Two of these stand on the chassis of a post driver and hold the axis about which its mast frame tilts. That makes 240 a year.

Take the tilt axis as datum. The deck's top lies 468 mm below it. Two cross beams lie on the deck, centred 290 mm either side of the axis; each is 150 wide and its top is 368 below the axis. The support stands across both beams and reaches down to the deck between them. At the axis it receives a bearing boss with a Ø110 spigot, 20 mm long. The boss holds a pin that takes the load 42 mm inboard of the plate's middle. A 6 mm fender wall is welded to the support's outer face and reaches up to 214 mm below the axis; the track runs just behind it.

The worst load is about 40 kN down on one support and 20 kN up on the other, with 3 kN along the axis. Leave a way for hoses, at least 200 x 90 mm, between axis and beams. The machine works outdoors.

Bending the weak way sets the thickness. The 3 kN along the axis does some of it, but the 40 kN does more, since the pin takes it 42 mm to one side of the plate. I use 20 mm S355, plasma cut, welded and painted.

The foot is 426 mm wide and reaches between the beams down to the deck. The beams are welded on first and stand just 430 mm apart, so a plasma-cut foot of the full width may not go in; 426 mm leaves 2 mm a side for the weld to bridge. Above them the plate steps out to 610 mm, so each beam carries 90 mm of its edge. It keeps that width for 130 mm, then tapers to a rounded top 95 mm above the axis.

The hose way is a 200 x 90 mm slot, 160 mm below the axis, with its lower edge 9 mm above the fender. At 270 mm below the axis the plate is wider, but there the slot would lie 225 to 315 mm down, behind the fender wall, and a hole in that wall would lead the hoses onto the track.

The plate tapers beside the slot and is narrowest 133 mm below the axis, with 275 mm left. There the side load gives 3,000 x 133 / (275 x 20² / 6) = 22 MPa. The 40 kN adds 7 MPa of thrust and 40,000 x 42 / (275 x 20² / 6) = 92 MPa of bending. That makes 121 MPa, against a yield of 345 MPa.

The boss gets a Ø111 hole. Half a millimetre of play all round lets it be set in line before welding, and the 20 mm thickness matches its spigot.

CAD program (CadQuery, mm):

```python
"""Pedestal, about the tilt axis: x runs across the beams, y up and z along the axis. DECK_TOP, BEAM_TOP and TILT_Z are heights above the ground."""

import cadquery as cq

THICK = 20
BOSS_D = 110
DECK_TOP = 212
BEAM_Y = 290
BEAM_W = 150
BEAM_H = 100
BEAM_TOP = DECK_TOP + BEAM_H
TILT_Z = 680
FOOT_PLAY = 2  # a side, so that the plasma-cut foot goes in between the beams

deck, beam, inner = DECK_TOP - TILT_Z, BEAM_TOP - TILT_Z, BEAM_Y - BEAM_W / 2 - FOOT_PLAY
half = [(inner, deck), (inner, beam), (BEAM_Y + 15, beam), (BEAM_Y + 15, beam + 130), (62, 95)]
pedestal = (
    cq.Workplane("XY", origin=(0, 0, -THICK / 2))
    .polyline(half + [(-x, y) for x, y in reversed(half)])
    .close()
    .moveTo(0, 0)
    .circle((BOSS_D + 1) / 2)
    .moveTo(0, -160)
    .slot2D(200, 90)  # hose way, above the fender
    .extrude(THICK)
    .edges("|Z and >Y")
    .fillet(90)
)

result = pedestal
```
